This is the rear half of a toy robot's left hand. Its datum is the wrist axis at the end face of the forearm: x outward, y back from the hand's split plane, z up into the forearm.

The forearm has a 7.2 mm hole through a 1.5 mm end wall, then a chamber up to z 3.6, at least 10 mm wide. Next comes a seat for a rubber ring 5 x 1.5, and a 5.2 mm bore up to z 6.8. The hand turns all round in it and must not pull out at 70 N.

The fingers are one block that turns 40° on a steel pin, 2 x 22 mm, centred on the split plane along y at x 3.8, z -23.3. Round the pin the block's side is at y 8.5 and its top at z -19.8. Below the pin the fingers reach out to y 11, and come within 3.7 mm of its axis.

The front half has a 4.1 mm spigot, 0.8 mm long, at x 4.8, z -10.5, for a 2.2 x 6.5 mm screw that enters from the back.

Quantity: 100,000 a year.

The forearm closes round the wrist, so the hand can carry a solid collar and needs no snap. Each palm half has half of the peg: a 7 mm neck, a 9.4 mm flange in the chamber, and a 5 mm tail for ring and bore. Behind the 7.2 mm hole the flange bears on 29 mm², so 70 N gives 2.4 MPa, which ABS takes easily. The part is injection moulded with 1.5 mm walls.

A lug reaches down beside the finger block to z -26.7. Its inner face is at y 8.6, 0.1 mm from the block, and its sides lean 3.5 degrees for the mould's shut-off. The pin's hole is 2.05 mm and blind at y 11.15, just beyond the pin's end. A domed button closes it outside, so the pin can't be pushed out.

Above the block the palm's underside falls with its draft from z -19.55 at the split to -19.7 at y 8.5, which leaves 0.1 mm over the block's top. From z -19.7 it would fall to -19.85 and overlap the block by 0.05 mm, and only the pin's play would let the fingers turn. The front half's underside starts at z -19.7 and meets the same block, so its designer is asked to raise it by 0.15 mm, to -19.55 as here.

The screw head sinks into a 4.8 mm well, with a socket at its foot for the front half's spigot.

CAD program (FreeCAD, mm):

```python
"""Palm back left."""

import math
import FreeCAD as App
import Part
from FreeCAD import Vector

THIN = 1.5
DRAFT, RIB_DRAFT = 1.0, 0.7
SHUT_OFF = 3.5  # the sides of a notch in a rim lean so much, because the mould's halves shut on each other there
SEAM = 0.1  # each rim stands back from the split, so that the bosses seat first
SPIGOT, SEAT = 0.8, 1.5  # a boss enters its well's socket; the floor under a screw head
SMALL = dict(d=2.2, boss=4.4, well=4.8, tube=7.0)  # TAPPING 2.2x6.5
X, Y, Z = Vector(1, 0, 0), Vector(0, 1, 0), Vector(0, 0, 1)


def tan(a):
    return math.tan(math.radians(a))


def outline(corners, inset=0.0, origin=Vector(0, 0, 0), x_dir=X, y_dir=Z):
    """A closed wire through corners (u, v, radius), moved in by inset, with u along x_dir and v along y_dir."""
    p = [Vector(c[0], c[1], 0) for c in corners]
    way = math.copysign(1, sum(a.cross(b).z for a, b in zip(p, p[1:] + p[:1])))
    runs = []
    for a, b, c, corner in zip(p[-1:] + p, p, p[1:] + p[:1], corners):
        d1, d2 = (b - a).normalize(), (c - b).normalize()
        n1, n2 = (Vector(-d.y, d.x, 0) * way for d in (d1, d2))
        tip, run = b + (n1 + n2) * (inset / (1 + n1.dot(n2))), None
        if len(corner) > 2 and corner[2]:
            r = max(corner[2] - inset * math.copysign(1, d1.cross(d2).z * way), 0.15)
            half = math.acos(d1.dot(d2)) / 2
            run = [tip - d1 * (r * math.tan(half)),
                   tip + (d2 - d1).normalize() * (r * (1 / math.cos(half) - 1)),
                   tip + d2 * (r * math.tan(half))]
        runs.append([origin + x_dir * q.x + y_dir * q.y for q in run or [tip]])
    edges = []
    for run, after in zip(runs, runs[1:] + runs[:1]):
        if len(run) > 1:
            edges.append(Part.Arc(*run).toShape())
        edges.append(Part.LineSegment(run[-1], after[0]).toShape())
    return Part.Wire(edges)


def slab(corners, levels):
    """An outline lofted through levels (y, inset): a drafted extrusion with chamfers."""
    return Part.makeLoft([outline(corners, inset, Vector(0, y, 0)) for y, inset in levels], True, True)


def trim(corners, inset, height, draft=DRAFT):
    """The drafted prism that gives a half shell its edge; it has its outline at the split."""
    return slab(corners, [(-3, inset - 3 * tan(draft)), (height, inset + height * tan(draft))])


def notch(corners, height):
    """A notch in a rim whose sides lean for the shut-off; at its top it is as wide as a plainly drafted one."""
    return trim(corners, -height * (tan(SHUT_OFF) - tan(DRAFT)), height, SHUT_OFF)


def turned(profile, origin, axis, seam):
    """A profile (radius, height, corner radius) revolved about an axis."""
    return Part.Face(outline(profile, 0, origin, seam, axis)).revolve(origin, axis, 360)


def tube(at, screw):
    """The wall of a screw well, for the room of the half that the heads bear on."""
    r = screw["tube"] / 2
    return Part.makeCone(r, r + 45 * tan(RIB_DRAFT), 45, Vector(at[0], -5, at[1]), Y)


def well(at, screw):
    """A well with its clearance hole and the socket that locates the boss."""
    floor, free, socket = SPIGOT, screw["d"] / 2 + 0.15, screw["boss"] / 2
    profile = [(0, -1), (socket + 0.1, -1), (socket - 0.05, floor), (free, floor), (free, floor + SEAT),
               (screw["well"] / 2, floor + SEAT), (screw["well"] / 2 + 40 * tan(RIB_DRAFT), 42), (0, 42)]
    return turned(profile, Vector(at[0], 0, at[1]), Y, Z)


KNUCKLE = (3.8, -23.3)
PIVOT = 5
WRIST_D = 7
WRIST_FLANGE_D = 9.4
PALM = [(7.5, -0.3, 3), (13.2, -12, 7), (10.5, -19.3, 2), (-0.6, -19.3), (-1.3, -11.3, 5), (-7.3, -8.3, 2.5), (-8, -0.3, 2)]
HAND_PLATE, HAND_PLATE_Y = [(8.4, -3.6), (10.6, -4.4), (14.3, -12, 7), (12.5, -16.9), (10.2, -17.6)], 8.2
PALM_LUG = [(9, -16), (7.1, -26.7, 3.2), (0.5, -26.7, 3.2), (0, -16)]
FINGER_ROOM = [(16, -19.55), (-6, -19.55), (-6, -32), (16, -32)]  # the draft lowers its top by 0.15 at the finger block's side, 0.1 above the block
PALM_DEPTH = 11.8
FINGER_ROOT_Y = 8.5
PALM_SCREW = (4.8, -10.5)
PIN_D = 2
KNUCKLE_PIN = 22


def palm_form(inset):
    return slab(PALM, [(-(2 + inset), inset), (PALM_DEPTH - 2.6 - inset / 2, inset + 0.25), (PALM_DEPTH - inset, inset + 1.3 - 0.3 * inset)])


def finger_room():
    return trim(FINGER_ROOM, 0, FINGER_ROOT_Y + 0.1)


def palm_lug():
    """It carries the knuckle pin; its sides lean for the shut-off round the fingers' room."""
    return notch(PALM_LUG, PALM_DEPTH - 0.7)


def make_palm_back_left():
    neck, flange, tail = WRIST_D / 2, WRIST_FLANGE_D / 2, PIVOT / 2
    knuckle = Vector(KNUCKLE[0], 0, KNUCKLE[1])
    peg = turned([(0, -1.2), (neck, -1.2), (neck, 1.8), (flange, 1.85), (flange, 3.2), (tail, 3.3), (tail, 7), (tail - 0.4, 7.4), (0, 7.5)],
                 Vector(0, 0, 0), Z, Vector(0, -1, 0))  # wrist peg
    button = turned([(0, 10), (2.4, 10), (2.3, PALM_DEPTH + 0.3, 1), (0, PALM_DEPTH + 0.7)], knuckle, Y, X)
    plate = slab(HAND_PLATE, [(-1.5, 0), (HAND_PLATE_Y - 0.8, 0.2), (HAND_PLATE_Y, 0.8)])

    # The skin less its room, with the screw's tube standing in it, cut off at the seam
    part = palm_form(0).multiFuse([peg, palm_lug(), button, plate]).removeSplitter()
    part = part.cut(Part.makeBox(300, 20 + SEAM, 300, Vector(-150, -20, -150)))
    part = part.cut(palm_form(THIN).cut(tube(PALM_SCREW, SMALL)))

    part = part.cut(finger_room())
    part = part.cut(Part.makeCylinder((PIN_D + 0.05) / 2, KNUCKLE_PIN / 2 + 0.15, knuckle, Y))
    part = part.cut(well(PALM_SCREW, SMALL))
    return part.removeSplitter()


result = make_palm_back_left()
Part.show(result)
```
